- Holds the servo that pulls a spray gun's trigger, and the fixed end of the spring that lets it go. Datum: the middle of the robot's tool mount, x toward the paint cup, z negative away from the arm.
- It goes on the side face of the gun's bracket, which has two M4 threads at x ±6, z −18. The bracket's flange stands 0.5 mm proud of that face from z 0 to −8.
- Servo: case 30 × 66 mm, middle at x 27, z −72. It must reach 9.5 mm past the plate toward the gun. Its ears have four M3 holes at ±8.5 and ±38 from the middle.
- Spring post: M3 stud at x 57.5, z 0, pulled toward −z with up to 23 N.
- Servo torque: 3.3 N m at most. Paint mist.
- 20 a year.

All the fixing points lie in one plane, so a flat plate joins them: 3 mm 5052-H32, cut by laser. Its threads are tapped straight into the sheet, where M3 gets six turns, so no nuts are needed beside the gun.

A window of 30.8 × 66.8 mm lets the servo's case through with 0.4 mm all round. The ears are screwed on above and below it, so the case bridges the window and stiffens the plate there.

The upper edge lies at z −11, 3 mm clear of the bracket's flange, so the plate sits flat on the side face. Only a narrow horn rises past it, to carry the spring's post at x 57.5. Two 4.5 mm holes take the bracket's screws. The lower corner under the bracket is cut away on a slant, as nothing is fixed there.

The model, in CadQuery:

```python
"""Servo plate, drawn flat: x is the brief's x, and y is the brief's z. Here z = 0 lies on the bracket's side face, and the thickness rises away from the gun."""

import cadquery as cq

SERVO = (30, 40, 66)
SERVO_AT = (27, -21.5, -72)
SERVO_SCREWS = (8.5, 38)
RETURN_ANCHOR = (57.5, 0)
SERVO_PLATE_T, SERVO_PLATE_SCREWS = 3, [(-6, -18), (6, -18)]
CLEAR = {3: 3.4, 4: 4.5, 5: 5.5, 6: 6.6, 8: 9}

(x, _, z), (w, _, h), (ax, az) = SERVO_AT, SERVO, RETURN_ANCHOR

# Corners (x, y, radius)
outline = [
    (-14, -11, 3),
    (ax - 12, -11, 4),
    (ax - 6, az + 5, 3),
    (ax + 5, az + 5, 4),
    (ax + 5, az - 6, 3),
    (48, az - 16, 6),
    (48, -118, 4),
    (2, -118, 4),
    (-14, -72, 8),
]

plate = cq.Workplane("XY").polyline([p[:2] for p in outline]).close().extrude(SERVO_PLATE_T)
for px, py, r in outline:
    plate = plate.edges(cq.selectors.NearestToPointSelector((px, py, SERVO_PLATE_T / 2))).fillet(r)

# Servo opening
opening = (
    cq.Workplane("XY")
    .center(x, z)
    .rect(w + 0.8, h + 0.8)
    .extrude(SERVO_PLATE_T)
    .edges("|Z")
    .fillet(2)
)
plate = plate.cut(opening)

# Clearance holes for the plate's own screws
plate = (
    plate.faces(">Z")
    .workplane(origin=(0, 0, 0))
    .pushPoints(SERVO_PLATE_SCREWS)
    .hole(CLEAR[4])
)

# Tapped M3 holes: servo screws and return anchor
servo_screws = [(x + i * SERVO_SCREWS[0], z + j * SERVO_SCREWS[1]) for i in (-1, 1) for j in (-1, 1)]
plate = (
    plate.faces(">Z")
    .workplane(origin=(0, 0, 0))
    .pushPoints([*servo_screws, RETURN_ANCHOR])
    .hole(3)
)

result = plate
```
